- Datum: middle of the joint plane, x across, y up, z toward the back.
- It is the rear half of a poolside power supply and carries its heavy and live parts. Rain, sun, 10 W of heat, 230 V inside.
- Front half: outline 250 by 215, gasket gap 1 mm, carrying slot 110 to 128 wide and 22 high, centred near y = 82. Its screw bosses face z = -12 at (±94, ±60), for 3.5 mm screws from the back, each with a 4 by 1.5 O-ring.
- Power module: 150 by 86 by 32, 0.75 kg, its base at z = 28, centred at (0, -18), with 3.5 mm screws at x = ±82.
- Output socket on the +x side at y = -36, z = 17: 20 mm barrel with a flat 9.3 from its centre, 24 mm nut inside.
- Mains cord, 6 mm, on the -x side at y = -11, z = 17, with a bend relief for a 12 mm hole and a clamp bar with holes 16 apart.
- The ground is at y = -108. 20,000 a year.

Mains voltage calls for a flame-retardant plastic, so this half is PC-ABS, injection moulded with 3 mm walls. Plain PC-ABS turns brittle in the sun, and a crack would let rain in to the mains. So I choose a flame-retardant grade that is also UV-stabilised for outdoor use. The front half stands in the same sun, and I ask its designer for the same grade.

The domed side is no place to seal a socket. I add two flat seats at x = ±125.5, with pockets behind them for the nut and the relief's bead. The socket's hole has a flat that stops it turning. These two holes need a slide each; the rest draws straight.

The module screws to two bosses, which carry its weight, and rests against two long ribs, which steady it and leave air behind it. The cord's clamp has its own bosses and a bed that leaves 4.8 mm for the 6 mm cord. This squeeze of a fifth takes a pull before it reaches the wires.

Four deep tubes bring the case screws from the back to the front's bosses. Their ends have seats for the O-rings, so rain that enters a tube stays out of the case. The carrying slot runs through with its own walls, and two ribs form the feet.

The part in build123d (millimetres):

```python
"""Supply back. Origin and axes are those of the brief: z runs from the joint plane toward the back"""
# Material: flame-retardant PC-ABS, UV-stabilised for outdoor use

import math
from functools import cache
from build123d import *

COVE, RIB_COVE = 1.2, 0.8  # radii of the inside corners between walls, and at the roots of ribs
SUPPLY_AT = (-194, 926, 108)
SUPPLY_WALL = 3
SUPPLY_ROWS = [(0, 125, 107.5), (12, 124, 107), (23, 120.5, 104), (32, 112, 96), (39, 98, 83), (44, 73, 62)]
CARRY_SLOT, FOOT_X = [(55, 71, 6), (64, 93, 6)], 50
SOCKET_Y = -36
MAINS_Y = -11
CORD_GRIP_X = 97
CORD_GRIP_HOLES = 16
CORD_GRIP_GAP = 4.8
PORT_X = 125.5
PORT_Z = 17
GASKET_GAP = 1
SUPPLY_SCREWS = [(x, y) for x in (-94, 94) for y in (-60, 60)]
MODULE_AT = (0, -18, -28)
MODULE_EAR = 82
PILOT = {2.9: 2.3, 3: 2.4, 3.5: 2.8, 4.2: 3.35}
CLEAR = {2.9: 3.2, 3.5: 3.9, 4.2: 4.6}
CUT, KEEP = Mode.SUBTRACT, Mode.INTERSECT


def outline(corners):
    """A closed sketch through corners (x, y) or (x, y, radius)."""
    if sum(a[0] * b[1] - a[1] * b[0] for a, b in zip(corners, [*corners[1:], corners[0]])) < 0:
        corners = corners[::-1]
    points, runs, edges = [Vector(c[0], c[1]) for c in corners], [], []
    for k, corner in enumerate(corners):
        radius, p = corner[2] if len(corner) > 2 else 0, points[k]
        back, on = (points[k - 1] - p).normalized(), (points[(k + 1) % len(points)] - p).normalized()
        half = math.acos(back.dot(on)) / 2
        reach = radius / math.tan(half)
        runs.append((p + back * reach, p + (back + on).normalized() * (radius / math.sin(half) - radius), p + on * reach) if radius else (p,))
    for run, following in zip(runs, runs[1:] + runs[:1]):
        if len(run) == 3:
            edges.append(Edge.make_three_point_arc(*run))
        if (following[0] - run[-1]).length > 1e-6:
            edges.append(Edge.make_line(run[-1], following[0]))
    return Face(Wire(edges))


def both_sides(half):
    """The corners of a symmetric outline, from those of its right half, bottom to top."""
    return [*half, *((-x, *rest) for x, *rest in reversed(half) if x)]


def inset(corners, by):
    """Corners that run anticlockwise, moved inward."""
    points, moved = [Vector(c[0], c[1]) for c in corners], []
    for k, corner in enumerate(corners):
        a, b = (points[k] - points[k - 1]).normalized(), (points[(k + 1) % len(points)] - points[k]).normalized()
        p = points[k] + Vector(-a.Y - b.Y, a.X + b.X) * (by / (1 + a.dot(b)))
        moved.append((p.X, p.Y, *(max(r - by * math.copysign(1, a.cross(b).Z), 0.5) for r in corner[2:])))
    return moved


def oblong(x0, x1, y0, y1, radius=0):
    return outline([(x0, y0, radius), (x1, y0, radius), (x1, y1, radius), (x0, y1, radius)])


def disc(radius, at=(0, 0)):
    return Pos(*at) * Face(Wire.make_circle(radius))


def polar(radius, degrees, about=(0, 0)):
    return (about[0] + radius * math.cos(math.radians(degrees)), about[1] + radius * math.sin(math.radians(degrees)))


def loop(wheels, grow=0):
    """The outline of a band round wheels (x, y, radius), which are listed anticlockwise."""
    pairs, edges = list(zip(wheels, wheels[1:] + wheels[:1])), []
    leave = [math.degrees(math.atan2(b[1] - a[1], b[0] - a[0]) - math.acos((a[2] - b[2]) / math.dist(a[:2], b[:2]))) for a, b in pairs]
    for k, (a, b) in enumerate(pairs):
        wrap = (leave[k] - leave[k - 1]) % 360
        edges.append(Edge.make_three_point_arc(*(polar(a[2] + grow, leave[k - 1] + wrap * t, a) for t in (0, 0.5, 1))))
        edges.append(Edge.make_line(polar(a[2] + grow, leave[k], a), polar(b[2] + grow, leave[k], b)))
    return Face(Wire(edges))


def pad(sketch, z0, z1, draft=1.0, mode=Mode.ADD, on=Plane.XY):
    """Extrudes a sketch from z0 to z1 above a plane; it narrows by the draft on its way."""
    solid = extrude(sketch, abs(z1 - z0), dir=(0, 0, 1), taper=draft, mode=Mode.PRIVATE)
    return add(on * Pos(0, 0, z0) * (solid if z1 > z0 else solid.mirror(Plane.XY)), mode=mode)


def pegs(places, z0, z1, d, draft=1.0, mode=Mode.ADD, on=Plane.XY):
    """Round bosses or holes, d across at z0, that narrow by the draft toward z1."""
    high, way = abs(z1 - z0), (0, 0, math.copysign(1, z1 - z0))
    planes = [Plane((x, y, z0), x_dir=(1, 0, 0), z_dir=way) for x, y in places]
    tip = d / 2 - high * math.tan(math.radians(draft))
    return add([on * (Solid.make_cone(d / 2, tip, high, p) if draft else Solid.make_cylinder(d / 2, high, p)) for p in planes], mode=mode)


def holes(places, z0, z1, d, draft=0.0, on=Plane.XY):
    return pegs(places, z0, z1, d, draft, CUT, on)


def edges_at(body, z):
    """The edges that lie level at a height."""
    return body.edges().filter_by(lambda edge: all(abs((edge @ t).Z - z) < 0.01 for t in (0, 0.3, 0.7)))


def lean_of(length, draft=0.5):
    return length * math.tan(math.radians(draft))


def pilots(places, z0, z1, screw, on=Plane.XY):
    """Cored holes for thread-forming screws; they have the pilot's size half way down."""
    return holes(places, z0, z1, PILOT[screw] + lean_of(abs(z1 - z0), 0.6), 0.6, on)


ALONG = Plane.YZ  # sketches across the x axis: (y, z)
ACROSS = Plane.XZ  # sketches across the y axis: (x, z), standing out toward -y
TURNS = [Location(), Rot(0, 0, 180)]


def case_outline(a, b, z=0):
    points = [(a * c / n, b * s / n, z) for c, s in (polar(1, 9 * i) for i in range(40)) for n in [(abs(c) ** 4.6 + abs(s) ** 4.6) ** (1 / 4.6)]]
    return Face(Wire([Edge.make_spline(points, periodic=True, parameters=list(range(41)))]))


@cache
def pillow(by):
    """One half of the case, solid; by is the depth under its outside."""
    rows, sections = SUPPLY_ROWS, []
    for k, (z, a, b) in enumerate(rows):
        before, after = rows[max(k - 1, 0)], rows[min(k + 1, len(rows) - 1)]
        slope = math.atan2(before[1] - after[1], after[0] - before[0]) if k else 0
        a, b, z = a - by * math.cos(slope), b - by * math.cos(slope), z - by * (1 if after is rows[k] else math.sin(slope) if k else 0.3)
        sections.append(case_outline(a, b, z))
    with BuildPart() as body:
        loft(sections)
    return body.part


def carry_slot(by):
    with BuildPart() as slot:
        pad(outline(inset(both_sides(CARRY_SLOT), -by - 4.5)), 45, -2, 5.5)
    return slot.part


def supply_shell(bosses, foot):
    """What both halves have: the wall, the carrying slot and the feet."""
    with BuildPart() as room:
        add(pillow(SUPPLY_WALL))
        add(carry_slot(SUPPLY_WALL), mode=CUT)
        fillet(room.edges(Select.NEW).filter_by(lambda edge: min((edge @ 0).Z, (edge @ 1).Z) > 10), SUPPLY_WALL / 2)
        add(bosses, mode=CUT)
    with BuildPart() as shell:
        add(pillow(0))
        for x in (-FOOT_X, FOOT_X):
            pad(oblong(x - 1.6, x + 1.6, -SUPPLY_AT[2], -85), 0, foot, 0.5)
        add(room.part, mode=CUT)
        add(carry_slot(0), mode=CUT)
        pad(oblong(-140, 140, -120, 120), -10, GASKET_GAP / 2, 0, CUT)
    return shell.part


SCREW_JOINT = 12  # the back's tubes reach so far into the front
SOCKET_D, SOCKET_FLAT, RELIEF_D = 20, 9.3, 12
PORTS = [(TURNS[0], SOCKET_Y, SOCKET_D), (TURNS[1], -MAINS_Y, RELIEF_D)]  # side, place and hole
SCREW_GROOVE = 1.15  # for an O-ring 4 x 1.5


def port_pad(y, radius):
    """The outline of a flat seat on the back's side, open toward the rim."""
    return loop([(y, -5, radius + 0.5), (y, PORT_Z, radius)])


def socket_hole(play):
    return disc(SOCKET_D / 2 + play) & oblong(-SOCKET_D, SOCKET_D, -SOCKET_D, SOCKET_FLAT + play)


MODULE_SCREWS = [(MODULE_AT[0] + x, MODULE_AT[1]) for x in (-MODULE_EAR, MODULE_EAR)]
CORD_GRIP_SCREWS = [(-CORD_GRIP_X, MAINS_Y + s * CORD_GRIP_HOLES / 2) for s in (-1, 1)]
CORD_GRIP_SEAT = PORT_Z - CORD_GRIP_GAP / 2


def port_pocket(turn, y, d, by=0):
    """The room behind a seat, for the nut or the bead."""
    inner = PORT_X - SUPPLY_WALL + by
    with BuildPart() as pocket:
        pad(port_pad(y, d / 2 + 5 + by), 100, PORT_X, 0, on=ALONG)
        pad(outline([(102.5 - by, -30), (inner + lean_of(30, 0.6), -30), (inner - lean_of(40, 0.6), 40), (104 - by, 40)]), -80, 80, 0, KEEP, ACROSS)
    return turn * pocket.part


face, ribs = SUPPLY_ROWS[-1][0], [MODULE_AT[1] + y for y in (-30, 30)]
with BuildPart() as bosses:
    pegs(SUPPLY_SCREWS, face, -SCREW_JOINT, 13.6, 0.7)
    pegs(MODULE_SCREWS, face, -MODULE_AT[2], 8)
    # Bosses and bed of the mains cord's grip, which squeezes the cord by a fifth
    pegs(CORD_GRIP_SCREWS, face, CORD_GRIP_SEAT, 7, 0.55)
    pad(oblong(-CORD_GRIP_X - 1.3, 1.3 - CORD_GRIP_X, *(y for _, y in CORD_GRIP_SCREWS)), face, CORD_GRIP_SEAT + CORD_GRIP_GAP, 0.55)
    for y in ribs:
        pad(oblong(-60, 60, y - 1, y + 1), face, -MODULE_AT[2], 0.5)
with BuildPart() as seats:
    for turn, y, d in PORTS:
        pad(port_pad(y, d / 2 + 5 + SUPPLY_WALL), 100, PORT_X, 0, on=turn * ALONG.location)
    add(pillow(SUPPLY_WALL / 2), mode=CUT)
    pad(oblong(-140, 140, -120, 120), -30, GASKET_GAP / 2, 0, CUT)
with BuildPart() as back:
    add(supply_shell(bosses.part, 34))
    add(seats.part)
    # Roots of the ribs and of the screws' tubes
    fillet(edges_at(back, face - SUPPLY_WALL).filter_by(lambda edge: abs(edge.center().X) < 62 and any(abs(edge.center().Y - y) < 2 for y in ribs)), RIB_COVE)
    rings = back.edges().filter_by(lambda edge: edge.is_closed and (edge @ 0).Z > 10)
    fillet([rings.sort_by_distance((*at, face / 2))[0] for at in SUPPLY_SCREWS], COVE)
    add([port_pocket(*port) for port in PORTS], mode=CUT)
    pad(Pos(SOCKET_Y, PORT_Z) * socket_hole(0.15), PORT_X, PORT_X - 5, 0.6, CUT, ALONG)
    holes([(MAINS_Y, PORT_Z)], -PORT_X, 5 - PORT_X, RELIEF_D, 0.6, ALONG)
    pegs(SUPPLY_SCREWS, GASKET_GAP / 2, -SCREW_JOINT, 13.6 - 2 * lean_of(face - GASKET_GAP / 2, 0.7), 0.7)
    holes(SUPPLY_SCREWS, face, 3.5 - SCREW_JOINT, 8.8, 0.7)
    holes(SUPPLY_SCREWS, -SCREW_JOINT, 0, CLEAR[3.5])
    holes(SUPPLY_SCREWS, -SCREW_JOINT, SCREW_GROOVE - SCREW_JOINT, 7.6)
    pilots(MODULE_SCREWS, -MODULE_AT[2], face - SUPPLY_WALL - 0.5, 3.5)
    pilots(CORD_GRIP_SCREWS, CORD_GRIP_SEAT, CORD_GRIP_SEAT + 12, 2.9)
    holes(CORD_GRIP_SCREWS, CORD_GRIP_SEAT + 12, CORD_GRIP_SEAT + 20, PILOT[2.9] - 0.2, 0.6)

result = back.part
```
